To count turns on video, we need a marker on the turning ring of a massage head. It sits behind a kit beam, on a snap pin that comes through the beam.

Datum: that pin, with x along the beam to its next hole, 8 mm away and free. The pin is 4.7 mm across; its barb catches at the far side of a kit layer, 7.1 mm from the beam. The holes are 4.9 mm. Seen from the front, outward from the ring's centre is 120 degrees anticlockwise from x. The white wheel in front hides everything up to 7.8 mm outward of the pin, and a roller turns from 13 mm outward. In the marker's own layer a link of the ring ends 4.3 mm from the pin, on the side away from x. A fixed cover stands 3.7 mm behind that layer, and the ring turns past it. The marker must not swing round on its pin. It carries no load beyond its own weight at 45 rpm. Five a year, used indoors.

One pin alone would let the marker turn, so it is an angle with two fixings. Its corner snaps onto the pin, and a 4.7 mm peg, 3 mm long, enters the beam's next hole.

The second arm is 9 mm long and points 85 degrees from the beam. Its end reaches 9 × cos 35° + 3.7 = 11.1 mm outward, so it shows past the wheel's edge and keeps 1.9 mm from the roller at rest. A kit hole in the end can take a coloured pin. It goes in from the beam's side, before the marker is put on: half of a kit pin stands out 8 mm, and behind the marker it would strike the fixed cover, 3.7 mm away.

The body is 7.4 mm wide and 7.9 mm thick, one kit layer, so that the pin's barb catches as it does in a beam. Its round corner keeps 4.3 - 3.7 = 0.6 mm from the link. The peg is hollow and the arms have pockets, which keeps the walls even. It is printed flat in PA12 powder and dyed grey.

CAD program (build123d, mm):

```python
"""Index flag. An angle that marks one place on the ring. A pin holds its corner, and its peg in the next hole of the beam keeps it from turning."""

from math import cos, radians, sin, tan
from build123d import *

GRID = 8
BEAM_W = 7.4
BEAM_T = 7.9
HOLE_D = 4.9
CBORE_D = 6.2
CBORE_DEPTH = 0.8
DRAFT = 0.7
SLOPE = tan(radians(DRAFT))
WALL = 1
WEB = 1.6
LEAD_IN = 0.3
PIN_D = 4.7  # 0.2 clear in its hole
PIN_BORE = 2.9
CORING_W, CORING_FROM = 2.3, 1
FLAG_L, FLAG_ANGLE = 9, 85
PEG_L = 3
ON_BASE = (Align.CENTER, Align.CENTER, Align.MIN)


def polar(radius, angle):
    return radius * cos(angle), radius * sin(angle)


def pin_hole(length=BEAM_T, waist=BEAM_T / 2, mouth_d=CBORE_D):
    """Cutter for the kit's pin hole, up from z = 0: a counterbore for the collar, the drafted hole, a counterbore for the barb."""
    catch, slope = BEAM_T - CBORE_DEPTH, 2 * SLOPE
    with BuildPart() as cutter:
        with BuildSketch(Plane.XZ):
            Polygon((0, 0), (CBORE_D / 2, 0), (CBORE_D / 2 - CBORE_DEPTH * slope, CBORE_DEPTH),
                    (HOLE_D / 2 + (waist - CBORE_DEPTH) * SLOPE, CBORE_DEPTH), (HOLE_D / 2, waist), (HOLE_D / 2 + (catch - waist) * SLOPE, catch),
                    (mouth_d / 2 - (length - catch) * slope, catch), (mouth_d / 2, length), (0, length), align=None)
        revolve(axis=Axis.Z)
    return cutter.part


def beam_hole():
    """The pin hole through one layer, centred on the origin."""
    return Pos(Z=-BEAM_T / 2) * pin_hole()


def coring():
    """Cutter for the four small pockets between two holes of a beam that runs along x."""
    edge = BEAM_W / 2 - WALL
    with BuildPart() as cutter:
        for side in (1, -1):
            with BuildSketch(Plane.XY.offset(side * WEB / 2)) as pockets:
                with PolarLocations(0, 2):
                    Polygon((0, CORING_FROM), (CORING_W / 2, edge), (-CORING_W / 2, edge), align=None)
                fillet(pockets.vertices(), LEAD_IN)
            extrude(pockets.sketch, BEAM_T / 2, dir=(0, 0, side), taper=-DRAFT)
    return cutter.part


tip = polar(FLAG_L, radians(FLAG_ANGLE))
with BuildPart() as flag:
    with BuildSketch():
        with BuildLine():
            Polyline((GRID, 0), (0, 0), tip)
            offset(amount=BEAM_W / 2)
        make_face()
    extrude(amount=BEAM_T / 2, both=True, taper=DRAFT)
    with BuildSketch(Plane.XY.offset(BEAM_T / 2)):
        with Locations((GRID, 0)):
            Circle(PIN_D / 2)
    extrude(amount=PEG_L)
    chamfer(flag.edges().sort_by(Axis.Z)[-1], LEAD_IN)
    with Locations((0, 0), tip):
        add(beam_hole(), mode=Mode.SUBTRACT)
    with Locations((GRID, 0, -BEAM_T / 2)):
        Cone(HOLE_D / 2, HOLE_D / 2 - LEAD_IN, BEAM_T - WEB, align=ON_BASE, mode=Mode.SUBTRACT)
        Cone(PIN_BORE / 2, PIN_BORE / 2 - LEAD_IN, BEAM_T + PEG_L - WALL, align=ON_BASE, mode=Mode.SUBTRACT)
    with Locations(Pos(GRID / 2, 0), Pos(tip[0] / 2, tip[1] / 2) * Rot(Z=FLAG_ANGLE)):
        add(coring(), mode=Mode.SUBTRACT)

result = flag.part
```
